The long arm of a robot's antenna, which feels walls and must survive them.

- Its root is glued into a socket 4.2 mm in bore and 8 mm deep. Datum: the socket's mouth.
- Its end lies about 105 mm ahead of the mouth and 25 mm to one side, so that a wall ahead pushes it aside.
- A tip cap with a straight 4.2 mm bore, 22 mm deep, slides over that end.
- A wall presses with 5.6 N, 2 mm beyond the rod's end, at up to 37° to the root's line, so as to fold the rod further outward. It must spring back.
- It hangs on a light pivot, so little mass is wanted.
- The same piece serves left and right.
- Ten a year, used indoors.

Stock round rod of glass-filled nylon, 4 mm thick, fits both bores with 0.2 mm left for glue. It weighs about 2 g; steel of the same size would weigh 12 g.

The worst load starts with an arm of 86 mm about the socket's mouth. At a modulus of about 6 GPa the rod gives until the load acts some 92 mm ahead and 55 mm aside, and the arm grows to 92 × sin 37° + 55 × cos 37° = 99 mm. That gives 5.6 N × 99 mm = 554 N·mm. Over a section modulus of 6.28 mm³ that is 88 MPa, against roughly 100 MPa for the material, so the rod bends and returns, but with only 12 % in hand.

The rod runs straight for 37 mm, turns through 32° at a radius of 95 mm, and ends in 22 mm of straight for the cap. That puts the end 106 mm ahead and 26 mm aside. The bend stretches the outer fibre by 2/95 = 2 %, so it is made hot over a form to keep its shape. All of it lies in one plane, so turning the rod over makes the other hand. Both ends are chamfered 0.4 mm to enter their bores.

The model, in OpenSCAD:

```openscad
// Antenna rod. x = 0 is the socket's mouth.

$fn = 96;

ROD_SEAT_L = 8;
ROD_D = 4;
ROD_ROOT_L = 37;
ROD_BEND_R = 95;
ROD_BEND = 32;
ROD_TIP_L = 22;
ROD_EDGE = 0.4;

eps = 0.01;

// Straight length along +z, chamfered at its free end; it laps into the bend by eps.
module straight(length) {
    rotate_extrude()
        polygon([
            [0, -eps],
            [ROD_D / 2, -eps],
            [ROD_D / 2, length - ROD_EDGE],
            [ROD_D / 2 - ROD_EDGE, length],
            [0, length]
        ]);
}

module bend() {
    rotate_extrude(angle = ROD_BEND, $fn = 720)
        translate([ROD_BEND_R, 0])
            circle(d = ROD_D, $fn = 96);
}

module rod() {
    translate([ROD_ROOT_L, 0, 0])
        rotate([0, -90, 0])
            straight(ROD_SEAT_L + ROD_ROOT_L);

    translate([ROD_ROOT_L, ROD_BEND_R, 0]) {
        rotate([0, 0, -90])
            bend();

        rotate([0, 0, ROD_BEND])
            translate([0, -ROD_BEND_R, 0])
                rotate([0, 90, 0])
                    straight(ROD_TIP_L);
    }
}

rod();
```
